Six of an exoskeleton's cylinders, at hips, knees and shoulders, share one rod. Thirty are needed a year.
- Pressure is 20 MPa. The largest bore is 22 mm, so the push is 7.6 kN.
- At full stroke the cylinder measures 357 mm between its pins.
- The stroke is at most 104 mm. With the piston bottomed, its face lies 133 mm from the gland's outer face, or 126.5 mm at the hips.
- The piston is tapped M8 over 18 mm.
- A bought rod end, tapped M10, is set to the joint's range and locked by a 5 mm jam nut. It takes 15 mm of thread at the hips, 12.4 mm at the knees and 11.8 mm at the shoulders.
- Seals and wiper come for rods of 10, 12 or 14 mm, and the gland is bored to suit. They run on the rod in a dusty hall.
- The piston must be tightened without gripping the running surface.

Buckling chooses the diameter. Taken as a plain bar over the whole 357 mm, a 10 mm rod buckles at 8.0 kN, hardly above the push. A 12 mm rod reaches 16.5 kN, a factor of 2.2, and the stiff barrel adds to that. A 14 mm rod would only take area from the return stroke.

I buy hardened, ground and chromed shaft steel, so the sealing surface comes finished, and only the ends are turned.

The plain length is 133 mm, which brings the outer shoulder flush with the gland when the piston bottoms, or 6.5 mm proud of it at the hips. The M8 end is 18 mm long. On the return stroke it pulls 5.3 kN through a 6.2 mm neck, which is 177 MPa. The M10 end is 23 mm: at the hips, 15 in the rod end, 5 for the nut and 3 for the relief. At knees and shoulders the rod end sits further out. The least grip is the shoulders' 11.8 mm, of which 8.8 mm is full thread behind the flats; over half its pitch cylinder, 7.6 kN shears that at 61 MPa, so it holds. Two flats at its tip, 8 mm across, take a spanner while the piston is tightened, and the chrome stays untouched.

The model, in OpenSCAD:

```openscad
// Piston rod.

$fn = 96;
eps = 0.01;

LEAD_IN = 0.5;

// leg ram
rod = 12;
stroke = 104;
piston = 18;
pilot = 12;
flange = 5;
stud = 8;
pin = 10;
nut = 5;

STUD_ROOT = 6.2;
PIN_ROOT = 7.9;
THREAD_RELIEF = 2.5;
ROD_FLATS = [8, 3];  // width across, height
ROD_RELIEF = 3;
ROD_END_THREAD = 15;

length = stroke + 2 * pilot + flange;
end = ROD_RELIEF + nut + ROD_END_THREAD;

function reversed(points) = [for (k = [len(points) - 1 : -1 : 0]) points[k]];

// Corners of a threaded end that leaves a shoulder at start: relief, thread and chamfer. A negative length points down.
function stud_corners(d, root, start, length) =
    let (way = sign(length))
    [
        [root, start],
        [root, start + way * THREAD_RELIEF],
        [d, start + way * THREAD_RELIEF],
        [d, start + length - way * LEAD_IN],
        [d - 2 * LEAD_IN, start + length]
    ];

// Revolves [diameter, z] corners about z.
module turned(profile) {
    rotate_extrude()
        polygon([for (c = profile) [c[0] / 2, c[1]]]);
}

difference() {
    turned(concat(
        [[0, -piston]],
        reversed(stud_corners(stud, STUD_ROOT, 0, -piston)),
        [[rod, 0], [rod, length - LEAD_IN], [rod - 2 * LEAD_IN, length]],
        stud_corners(pin, PIN_ROOT, length, end),
        [[0, length + end]]
    ));

    // spanner flats, which hold the rod while its piston is tightened
    for (turn = [0, 180])
        rotate([0, 0, turn])
            translate([ROD_FLATS[0] / 2, -pin, length + end - ROD_FLATS[1]])
                cube([pin - ROD_FLATS[0] / 2, 2 * pin, ROD_FLATS[1] + eps]);
}
```
